- What it does: lines the floor of a curved groove in a cast aluminium sleeve, so that small side rollers can run on it.
- Datum: the groove's centre of curvature; 0° is the first roller with the sleeve in mid-position.
- Rollers: 19 mm across, with a face 9.4 mm wide, centred on a radius of 1,322 mm. They stand from 0° to 28.5°.
- The sleeve turns 22.3° each way past them.
- Room: 47.8 mm radially, centred on 1,322 mm. Steel stops begin at -23.98° and 52.48°. The groove's depth follows the part.
- Load: up to 1.5 kN on a roller, square to the floor.
- Closed in, lightly greased.
- One in each of two mirrored sleeve halves: 300 a year.

At 1.5 kN a 9.4 mm wide steel roller presses steel with about 790 MPa. On the cast aluminium it would be some 560 MPa, far beyond what that takes, so the floor gets a liner of 450 HB wear steel.

The track is flat but curved in its own plane. Bending hard strip edgewise invites buckling, so it is laser-cut from 3 mm plate straight to its radius. No tool is needed.

It is 22 mm wide, from 1,311 to 1,333 mm, which leaves 6 mm beside the roller's face on each side. It runs in one piece from -23.97° to 52.47°: the rollers reach -22.3° and 50.8°, so they never come to an end or cross a joint. There are no holes; it is bonded to the floor. As a flat piece it can be turned over to fit either half.

CAD program (FreeCAD, mm):

```python
"""Sleeve side track."""

import math
import FreeCAD as App
import Part
from FreeCAD import Vector

T30 = 3.04
RACK_PITCH, RACK_T = 5, 4.5  # flexible steel rack CP5, drawn up to its pitch line
ARC_ROLLER_D = 47
SMALL_BUFFER_HIGH = 15
WHEEL_TEETH = 36
WHEEL_R = WHEEL_TEETH * RACK_PITCH / math.tau
SADDLE_ROLLER_R, SADDLE_ROLLERS = 1322, (0, 2.2, 4.4, 6.6, 26.3, 28.5)  # four at the end that carries the arc in side views
ARC_OUT = 1225
ROLL_TRACK_W = 22
GROOVE_STOCK = 2
ARC_SEAT = ARC_OUT - GROOVE_STOCK
IDLER_R = ARC_SEAT + RACK_T + WHEEL_R
SADDLE_IN = IDLER_R + WHEEL_R + RACK_T
ROLL, SLEEVE_SHARE = 45, ARC_SEAT / (ARC_SEAT + SADDLE_IN)  # of the arc's angle, by the idlers between the two racks
ROLL_OVERRUN = 0.4
ROLL_STOP_REACH = ARC_ROLLER_D / 2 + SMALL_BUFFER_HIGH  # from the middle of a roller to a stop's face
SLEEVE_TRACK = tuple(SADDLE_ROLLERS[k] + s * (ROLL * SLEEVE_SHARE + ROLL_OVERRUN + math.degrees(ROLL_STOP_REACH / SADDLE_ROLLER_R)) for k, s in ((0, -1), (-1, 1)))


def polar(r, degrees):
    return Vector(r * math.cos(math.radians(degrees)), r * math.sin(math.radians(degrees)), 0)


def sector(r0, r1, a0, a1):
    middle = (a0 + a1) / 2
    outer = Part.Arc(polar(r1, a0), polar(r1, middle), polar(r1, a1)).toShape()
    inner = Part.Arc(polar(r0, a1), polar(r0, middle), polar(r0, a0)).toShape()
    return Part.Face(Part.Wire([outer, Part.makeLine(polar(r1, a1), polar(r0, a1)), inner, Part.makeLine(polar(r0, a0), polar(r1, a0))]))


def plate(face, t):
    """A flat piece on XY."""
    return face.extrude(Vector(0, 0, t))


roller_r = SADDLE_ROLLER_R
ends = SLEEVE_TRACK

result = plate(sector(roller_r - ROLL_TRACK_W / 2, roller_r + ROLL_TRACK_W / 2, *ends), T30)
Part.show(result)
```
